We need the front half of the floor in the transformer room of a box substation.

Datum: left rear corner, x to the right, y forward, in mm. Joists with 65 wide flanges run along y, centred on x = 0, 625 and 1,285. The base's beam flanges, 8 thick, close the field at x = 1,880 and y = 1,285; their undersides are level with the joists' tops. The rear half of the floor meets ours at y = 0.

An oil tray covers x = 95 to 1,815 and y = 0 to 753. The transformer's rails stand in it, over the last two joists. A partition (x = 0) and guard posts (y = 1,150) are welded on top. A fitter, 1.5 kN, stands before the tray.

An M16 foundation bolt at x = 1,545, y = 1,240 is tightened from above. Arc gas from the damp cable pit must not come up here. 300 a year.

The field is a plain rectangle, 1,880 x 1,285 mm, so I laser-cut it from 3 mm mild steel S235, which welds straight to the beams and joists. Bare, it would rust over the damp pit, so the base is blasted and painted after welding, underside included.

It lies on the joists and butts against the beam flanges. These are 8 mm thick, so a 5 mm step is left above the plate, and a fillet weld fits there.

The longest clear span is 660 - 65 = 595 mm. The rails stand over joists, so the plate doesn't have to span under the transformer's weight. The rear edge hangs free between joists, but nearly all of it lies under the tray, where nobody steps.

The only hole is 40 mm, over the foundation bolt. It passes a socket for the 24 mm hexagon and is then shut with a rubber plug. With its centre 45 mm from the front edge, 25 mm of steel remains. Any other opening would let an arc's gas rise toward the doors.

CAD program (OpenSCAD, mm):

```openscad
// Transformer floor. The front half, as it lies before it is turned over.
// It is drawn underside up. The datum, its left rear corner, is at x = cross_x = 355, y = 0.

$fn = 96;

length = 4600;
width = 2700;
corner_front = 90;
mid_post = 110;
wide_leaf = 790;
left_leaf = 550;
right_leaf = 380;
switch_opening = left_leaf + 2 * wide_leaf + right_leaf;
switch_x = -length / 2 + corner_front + switch_opening / 2;
cross_x = switch_x + (switch_opening + mid_post) / 2;  // middle posts and cross partition
floor_t = 3;
beam_w = 65;
inner_x = length / 2 - beam_w;
inner_y = width / 2 - beam_w;
anchor_x = 1900;
anchor_plate = 90;
floor_plug = 40;
anchor_y = inner_y - anchor_plate / 2;

difference() {
    translate([cross_x, 0, -floor_t / 2])
        cube([inner_x - cross_x, inner_y, floor_t]);

    translate([anchor_x, anchor_y, 0])
        cylinder(d = floor_plug, h = 2 * floor_t, center = true);
}
```
